Behind the touch screen of a serving robot, this white cover closes the head and carries it: 1.5 kg, plus 50 N from a finger at the screen's upper edge. Datum is the centre of the glass's front face; depths run back from it. The front frame ends at 15 mm depth in a rounded oblong of 290 x 204 mm. Its four screw bosses, for 2.9 mm screws from behind, end at 18 mm depth, 123 mm to each side and 55 mm up and down. The electronics reach 25 mm deep. A steel bracket meets the cover at 34 mm depth, from 45 mm below to 55 mm above the centre. It has M4 nuts 28 mm to each side, 32 mm below and 42 mm above, and a 26 mm cable hole in the centre. 3,000 a year.

The bracket and the front frame leave 19 mm of depth, which suits a shallow ABS moulding. Its flat back, 2.5 mm thick, lies on the bracket and has four 4.5 mm holes and the cable hole. From there the sides round out to the frame's 290 x 204 mm. The back's inner face lies at 31.5 mm, clear of the electronics.

The cover goes on the bracket first, screwed from inside; the front frame follows. So its four screws must be reached from behind. Each has a sunk well with a 2 mm floor on the frame's boss, which lets 7.5 mm of a 9.5 mm screw bite.

A 50 N push at the upper edge levers the head about the bracket's top. The lower screws then hold 50 x 47 / 87 = 27 N together, which is little.

The mould parts on the seam. A slide forms two narrow slots in the lower edge.

The model, in CadQuery:

```python
"""Head back."""

import math
import cadquery as cq

CLEAR = {3: 3.4, 4: 4.5, 5: 5.5, 6: 6.6}
WALL = 2.5
HEAD_N = 3.8
HEAD_DEPTH = 34
HEAD_SEAM = -15
HEAD_BACK_RINGS = [(112, 96.5, -HEAD_DEPTH), (122, 98.4, -32.6), (132, 99.9, -29.7), (139.5, 101, -25.3), (143.6, 101.6, -20.3), (145, 102, HEAD_SEAM)]
HEAD_BACK_INSIDE = [(111.6, 94.4, -31.5), (121.4, 96, -30.2), (131, 97.4, -27.4), (137.8, 98.5, -23.5), (141.3, 99.1, -19.3), (142.5, 99.5, HEAD_SEAM)]
CHIN_SLOTS, CHIN_SLOT_W = [(-10, 26), (14.5, 15)], -27.5  # x, length
HEAD_BRACKET_SCREWS = [(x, v) for x in (28, -28) for v in (-32, 42)]
HEAD_SCREWS = [(x, v) for x in (123, -123) for v in (55, -55)]
HEAD_SCREW_W = -18
HEAD_CABLE_HOLE = 26


def well(bore, start, end):
    """Round bars down from the screw seats, bore across at start and widening by 1 degree toward end."""
    length, r = end - start, bore / 2
    cone = cq.Solid.makeCone(r, r + length * math.tan(math.radians(1)), length, cq.Vector(0, 0, 0), cq.Vector(0, 0, -1))
    return (
        cq.Workplane("XY", origin=(0, 0, HEAD_SCREW_W - start))
        .pushPoints(HEAD_SCREWS)
        .eachpoint(lambda loc: cone.moved(loc), useLocalCoordinates=True)
    )


def oval(a, b, n, count=24):
    """Points of the left half (x > 0) of a full oval, from -y to +y, which is up the screen."""
    points = []
    for k in range(count + 1):
        across, along = math.sin(math.pi * k / count), -math.cos(math.pi * k / count)
        r = (abs(across) ** n + abs(along) ** n) ** (-1 / n)
        points.append((a * r * across * (0 < k < count), b * r * along))
    return points


def ring(half):
    """A closed curve through the points of its left half and their mirror images."""
    edges = []
    for points, way in ((half, 1), ([(-x, y, z) for x, y, z in half[::-1]], -1)):
        ends = [cq.Vector(way * abs(points[1][0]), 0, 0), cq.Vector(-way * abs(points[-2][0]), 0, 0)]
        edges.append(cq.Edge.makeSpline([cq.Vector(*p) for p in points], ends, parameters=list(range(len(points))), scale=False))
    return cq.Wire.assembleEdges(edges)


def skin(rings):
    """A solid lofted smoothly through a run of rings, four at a time from the first; flat at both ends."""
    run = [ring([(x, y, w) for x, y in oval(a, b, HEAD_N)]) for a, b, w in rings]
    lofts = [cq.Solid.makeLoft(run[k : k + 4]) for k in range(0, len(run) - 1, 3)]
    sides = [face for loft in lofts for face in loft.Faces() if face.geomType() != "PLANE"]
    caps = [cq.Face.makeFromWires(run[0]), cq.Face.makeFromWires(run[-1])]
    return cq.Workplane(obj=cq.Solid.makeSolid(cq.Shell.makeShell(sides + caps)))


def halfway(outer, inner):
    return [tuple((u + v) / 2 for u, v in zip(p, q)) for p, q in zip(outer, inner)]


def chin_slots(reach=110):
    slots = cq.Workplane("XZ", origin=(0, -93.5, CHIN_SLOT_W))
    for x, length in CHIN_SLOTS:
        slots = slots.pushPoints([(x, 0)]).slot2D(length, 3)
    return slots.extrude(reach - 93.5)


def make_head_back():
    core = skin(halfway(HEAD_BACK_RINGS, HEAD_BACK_INSIDE))
    part = skin(HEAD_BACK_RINGS).cut(skin(HEAD_BACK_INSIDE[::-1]))

    # sunk screw seats
    part = part.union(core.intersect(well(6.4 + 4, 0, 20)))
    part = part.cut(well(6.4, 2, 30))
    screw_holes = cq.Workplane("XY", origin=(0, 0, HEAD_SCREW_W + 1)).pushPoints(HEAD_SCREWS).circle(3.3 / 2).extrude(-4)
    part = part.cut(screw_holes).cut(chin_slots())

    # cable hole and bracket screws
    holes = (
        cq.Workplane("XY", origin=(0, 0, -HEAD_DEPTH))
        .circle(HEAD_CABLE_HOLE / 2)
        .pushPoints(HEAD_BRACKET_SCREWS)
        .circle(CLEAR[4] / 2)
        .extrude(WALL)
    )
    return part.cut(holes)


result = make_head_back()
```
